This piece lies across the front of a vertical busway housing and carries a bolted-on bracket. Measure from the housing's centre line and front face. A ridge 40 mm wide and 6 mm high runs down the centre. Two 1/2 in carriage bolts, with 12.9 mm square necks and 27 mm heads, clamp the piece onto the housing with 3.9 kN each. They must slide between 84.5 and 91.5 mm from the centre without turning.

The bracket's flat web bolts to one side with two 1/2 in bolts, 79.5 mm from the centre and 18 mm off the face, with nuts 22 mm across flats on the inside. It brings 480 N on each side, 158.5 mm from the centre and 43.5 mm off the face, pushing against that side or pulling away. Leave six clear holes for half-inch rods on the opposite side. The piece may take up 65 mm along the busway. It is used indoors, and we make 2,000 a year without large dies.

The ridge would cut a flat plate in two, so I use a U-section whose walls bridge the gap. The cut-out is 48 mm long and 14 mm high and leaves 18 mm of each wall.

The section is 54 x 32 mm in 3 mm S355MC, punched flat and bent twice. Walls of 32 mm take the whole 22 mm nut, whose corners span 25.4 mm. At 254 mm long, the wall supports the bracket to within 31.5 mm of its load. Along the wall, the lever puts 480 × 79 / 47.5 = 800 N on its end. The load also stands 25.5 mm above the joining bolts, and the wall's edge only 14 mm. The edge therefore takes 480 × 25.5 / 14 = 870 N near its end, which makes it the place to test.

Slots of 20 x 14 mm give each square neck 3.5 mm of slide each way and stop it from turning. The rear wall has 13.5 mm holes for the joining bolts. The front wall has round 16.5 mm and square 15 mm holes, which clear the rods.

CAD program (CadQuery, mm):

```python
"""Channel."""

import cadquery as cq

T = 3  # sheet
CHANNEL_L, CHANNEL_W, CHANNEL_H, CHANNEL_R = 254, 54, 32, 2.5
HOLE_Z = 18
ROUND_HOLE, SQUARE_HOLE, PUNCH_R = 16.5, 15, 1
INNER_X, JOIN_X, CLAMP_X, OUTER_X = 37, 79.5, 88, 114.5
SLOT_L, SLOT_W = 20, 14  # the clamp bolt's neck slides to suit the housing, and can't turn
BOLT_HOLE = 13.5  # in the rear wall
CUTOUT_L, CUTOUT_H, CUTOUT_R = 48, 14, 3
SIDES = (-1, 1)
ON_EDGE = (True, True, False)


def pair(x, y=0):
    return [(side * x, y) for side in SIDES]


def u_channel(length, width, height, t, r):
    """Sheet bent into a U, by its outside sizes."""
    outside = (
        cq.Workplane()
        .box(length, width, height, centered=ON_EDGE)
        .edges("|X and <Z")
        .fillet(r + t)
    )
    inside = (
        cq.Workplane(origin=(0, 0, t))
        .box(length, width - 2 * t, height, centered=ON_EDGE)
        .edges("|X and <Z")
        .fillet(r)
    )
    return outside.cut(inside)


channel = u_channel(CHANNEL_L, CHANNEL_W, CHANNEL_H, T, CHANNEL_R)

# through both walls
round_holes = (
    cq.Workplane("XZ")
    .pushPoints(pair(INNER_X, HOLE_Z))
    .circle(ROUND_HOLE / 2)
    .extrude(CHANNEL_W, both=True)
)
square_holes = (
    cq.Workplane("XZ")
    .pushPoints(pair(OUTER_X, HOLE_Z))
    .box(SQUARE_HOLE, SQUARE_HOLE, 2 * CHANNEL_W)
    .edges("|Y")
    .fillet(PUNCH_R)
)
cutout = (
    cq.Workplane("XZ")
    .box(CUTOUT_L, 2 * CUTOUT_H, 2 * CHANNEL_W)
    .edges("|Y")
    .fillet(CUTOUT_R)
)
channel = channel.cut(round_holes).cut(square_holes).cut(cutout)

for side, hole in zip(SIDES, (ROUND_HOLE, BOLT_HOLE)):  # front wall, rear wall
    channel = channel.cut(
        cq.Workplane("XZ")
        .pushPoints(pair(JOIN_X, HOLE_Z))
        .circle(hole / 2)
        .extrude(-side * CHANNEL_W)
    )

# through the floor
slots = (
    cq.Workplane()
    .pushPoints(pair(CLAMP_X))
    .box(SLOT_L, SLOT_W, 2 * T)
    .edges("|Z")
    .fillet(PUNCH_R)
)
floor_holes = (
    cq.Workplane()
    .pushPoints(pair(OUTER_X))
    .circle(ROUND_HOLE / 2)
    .extrude(T)
)
channel = channel.cut(slots).cut(floor_holes)

result = channel
```
